Datum: the plate's centre on a flat pad, 52 x 78 mm, on top of a robot's forearm; x along the forearm, y across.

- Carries the sockets for tools and closes a window in the forearm.
- Window: 33 x 58 mm, centred at (0, -2). A foam seal lies in a rebate round it, 40 x 65 mm outside and 1 mm deep.
- M3 threads in the pad at (±20.5, ±33.5).
- To carry: one 12-pole socket with an M16 x 1 thread and a 24 mm flange; two air unions, M10 x 1 with a 12 mm hexagon outside and a 12 mm nut inside; and two blanked M6 holes for later use, with plug heads of 9.5 mm.
- Hoses and plugs are pushed in by hand.
- Dust, splashes, IP54.
- 1,200 a year.

A flat plate does the job, so it is laser-cut from 5052 sheet and tapped. The alloy needs no paint against splashes.

At 50 x 76 mm it covers the rebate and leaves a 1 mm margin on the pad. It is 3 mm thick, which stays flat over the foam, takes the push of a hand and gives three turns of thread for both the M16 x 1 socket and the M6 blanks.

All fittings must lie over the window, since each has a body or nut below. The socket takes one end, at (0, -17). The four air holes form a 16 x 14 mm block at the other end, with the two unions on one diagonal, at (-8, 5) and (8, 19). That puts them 21 mm apart, which leaves room for a spanner until the small blanks fill the other diagonal.

The unions pass through plain 10.5 mm holes and are held by their nuts. Four 3.4 mm holes take the fixing screws, outside the seal.

CAD program (CadQuery, mm):

```python
"""Port plate."""

import cadquery as cq

CLEAR = {2.5: 2.9, 3: 3.4, 4: 4.5, 5: 5.5, 6: 6.6, 12: 13.5}

PORTS_L, PORTS_W, PORTS_T = 50, 76, 3
PORTS_SCREWS = [(x, y) for x in (-(PORTS_L - 9) / 2, (PORTS_L - 9) / 2) for y in (-(PORTS_W - 9) / 2, (PORTS_W - 9) / 2)]
USER_SOCKET_SPOT, USER_SOCKET_D = (0, -17), 16
AIR_PORT_SPOTS, SPARE_PORT_SPOTS = ([(x, 5), (-x, 19)] for x in (-8, 8))

AIR_THREAD = 6
UNION_HOLE = 10.5
w = PORTS_L
h = PORTS_W
r = 4
t = PORTS_T
holes = [(CLEAR[3], PORTS_SCREWS), (USER_SOCKET_D, [USER_SOCKET_SPOT]), (UNION_HOLE, AIR_PORT_SPOTS), (AIR_THREAD, SPARE_PORT_SPOTS)]

plate = cq.Workplane("XY").rect(w, h).extrude(t).edges("|Z").fillet(r)
for d, places in holes:
    plate = plate.faces(">Z").workplane(origin=(0, 0, t)).pushPoints(places).hole(d)

result = plate
```
